A 6 kg battery drops into our drone between two guides, at every landing. Please design the rollers it runs on, three to a side.

Each turns on a fixed steel pin that lies across the guide: a coiled spring pin, 3.1 to 3.3 mm thick when free, pressed into 3 mm holes on both sides of the roller. The pins on the two sides are 318 mm apart, and the pack is 300 mm wide. The guide's face is 5.5 mm from the pin's axis toward the pack, and the roller must stand proud of it. It works in a slot that narrows to 13.8 mm along the pin and 15.6 mm across it, with the pin in the middle. At worst the whole pack leans on one roller, 60 N. There is dust and spray, and nobody will oil it. 120,000 a year.

Running dry on a steel pin calls for acetal, moulded to size.

The roller is 14 mm across and 13 mm wide. It stands 1.5 mm proud of the guide's face, leaves 304 mm between the two sides for the 300 mm pack, and clears its slot all round. Between its holes the spring pin opens toward its free 3.1 to 3.3 mm, so it can be 0.1 mm too thick for a bore of 3.2 mm, and grip the roller. The bore is therefore 3.5 mm, which leaves at least 0.2 mm for turning with some dust in it. Even on a pin that stays at 3 mm the roller shifts by only 0.25 mm, so it still stands 1.25 mm proud and clears its slot. At 60 N the pressure on the pin is 60 / (3 × 13) = 1.5 MPa, which is little for acetal.

A solid roller would be over 5 mm thick from bore to rim, and would sink and go out of round. So a ring-shaped recess from each end leaves a hub and a rim under 2 mm thick, joined by a 2 mm web in the middle. The rim tapers by 0.15 mm toward both ends, so that the mould can part at the web.

The model, in build123d:

```python
"""Guide roller."""

from math import radians, sin, tan
from build123d import *

ROLLER_D = 14
ROLLER_W = 13
BORE_D = 3.5  # the spring pin opens to as much as 3.3 between its holes


def outline(*corners):
    """A face through corners (x, y), or (x, y, radius) where they are rounded."""
    if sum(a[0] * b[1] - a[1] * b[0] for a, b in zip(corners, corners[1:] + corners[:1])) < 0:
        corners = corners[::-1]
    points, stops, edges = [Vector(c[0], c[1]) for c in corners], [], []
    for k, (corner, p) in enumerate(zip(corners, points)):
        back, on = (points[k - 1] - p).normalized(), (points[(k + 1) % len(points)] - p).normalized()
        r, half = corner[2] if len(corner) > 2 else 0, radians(back.get_angle(on)) / 2
        stops.append((p + back * (r / tan(half)), p + on * (r / tan(half))))
        if r:
            edges.append(Edge.make_three_point_arc(stops[-1][0], p + (back + on).normalized() * (r / sin(half) - r), stops[-1][1]))
    face = Face(Wire(edges + [Edge.make_line(a[1], b[0]) for a, b in zip(stops, stops[1:] + stops[:1])]))
    return face if face.normal_at().Z > 0 else -face


def mirrored(*half):
    """Corners on one side of the x axis, then their mirror images."""
    return [*half, *[(c[0], -c[1], *c[2:]) for c in half[::-1]]]


def turned(*corners, at=(0, 0, 0)):
    """Corners (radius, z) revolved about z."""
    return Solid.revolve(outline(*corners).moved(Plane.XZ.location), 360, Axis.Z).moved(Pos(at))


half = ROLLER_W / 2
with BuildPart() as roller:
    add(turned(*mirrored((BORE_D / 2, half), (3.2, half), (3.35, 1), (5.05, 1), (5.2, half), (ROLLER_D / 2 - 0.15, half))[:6], (ROLLER_D / 2, 0), (BORE_D / 2, 0)))
    mirror(about=Plane.XY)

result = roller.part
```
